Silica gel for a drying cabinet needs an open container that stands loose on the cabinet's floor. It must take at least 1 kg of loose grains, 2 to 5 mm in size at about 0.7 kg/L, or a flat sachet of 240 x 90 x 11 mm. The floor is free over 485 mm square, with a sill 18.5 mm high at the front; the lowest shelf hangs 109 mm above the floor. Spent gel is dried in its container in an oven at 100 °C, again and again. A thousand are needed each year.

One kilogram of gel fills 1.43 L. A wide, shallow tray gives the gel a large open surface and lifts out easily over the sill. At 300 x 240 x 30 mm it holds about 1.8 L, or 1.26 kg, and the sachet lies flat in it.

Melamine is a thermoset, so it does not melt or soften like a common thermoplastic in the oven. Repeated heating still has to be tested. It is pressed in a two-part mould, which asks for even walls and no undercut.

The floor is 2.5 mm thick, and the walls slope by 11° so that the tray leaves the mould freely. The upright corners and the foot are rounded. A rim 3.5 mm wide and 4 mm high stiffens the top edge and gives the fingers a hold. The mould parts under this rim.

The part in FreeCAD (millimetres):

```python
"""Tray."""

import math

import FreeCAD as App
import Part
from FreeCAD import Vector

TRAY_W, TRAY_D, TRAY_H, TRAY_T = 300, 240, 30, 2.5
TRAY_R, TRAY_SLOPE, TRAY_FOOT_R = 10, 11, 4
RIM_W, RIM_H, RIM_R = 3.5, 4, 1


def rounded_rectangle(width, depth, radius, z):
    """Closed wire at height z, centred on the Z axis."""
    x, y = width / 2 - radius, depth / 2 - radius
    corners = [(x, y, 0), (-x, y, 90), (-x, -y, 180), (x, -y, 270)]
    arcs = [
        Part.makeCircle(radius, Vector(cx, cy, z), Vector(0, 0, 1), start, start + 90)
        for cx, cy, start in corners
    ]
    edges = []
    for i, arc in enumerate(arcs):
        following = arcs[(i + 1) % 4]
        edges.append(arc)
        edges.append(Part.makeLine(arc.valueAt(arc.LastParameter),
                                   following.valueAt(following.FirstParameter)))
    return Part.Wire(edges)


def tapered_block(width, depth, radius, z, height, taper):
    """Rounded block from z to z + height, narrowing away from z."""
    inset = abs(height) * math.tan(math.radians(taper))
    start = rounded_rectangle(width, depth, radius, z)
    end = rounded_rectangle(width - 2 * inset, depth - 2 * inset, radius - inset, z + height)
    return Part.makeLoft([start, end], True, True)


def edges_at(shape, z):
    """Edges lying flat at height z."""
    return [e for e in shape.Edges if abs(e.CenterOfMass.z - z) < 1e-4]


tray = tapered_block(TRAY_W - 2 * (RIM_W - TRAY_T), TRAY_D - 2 * (RIM_W - TRAY_T), TRAY_R,
                     TRAY_H, -TRAY_H, TRAY_SLOPE)
tray = tray.makeFillet(TRAY_FOOT_R, edges_at(tray, 0))

rim = tapered_block(TRAY_W, TRAY_D, TRAY_R + RIM_W - TRAY_T, TRAY_H - RIM_H, RIM_H, 2)
tray = tray.fuse(rim).removeSplitter()

hollow = tapered_block(TRAY_W - 2 * RIM_W, TRAY_D - 2 * RIM_W, TRAY_R - TRAY_T,
                       TRAY_H, TRAY_T - TRAY_H, TRAY_SLOPE)
hollow = hollow.makeFillet(TRAY_FOOT_R - TRAY_T, edges_at(hollow, TRAY_T))
tray = tray.cut(hollow).removeSplitter()

tray = tray.makeFillet(RIM_R, edges_at(tray, TRAY_H))

result = tray
Part.show(result)
```
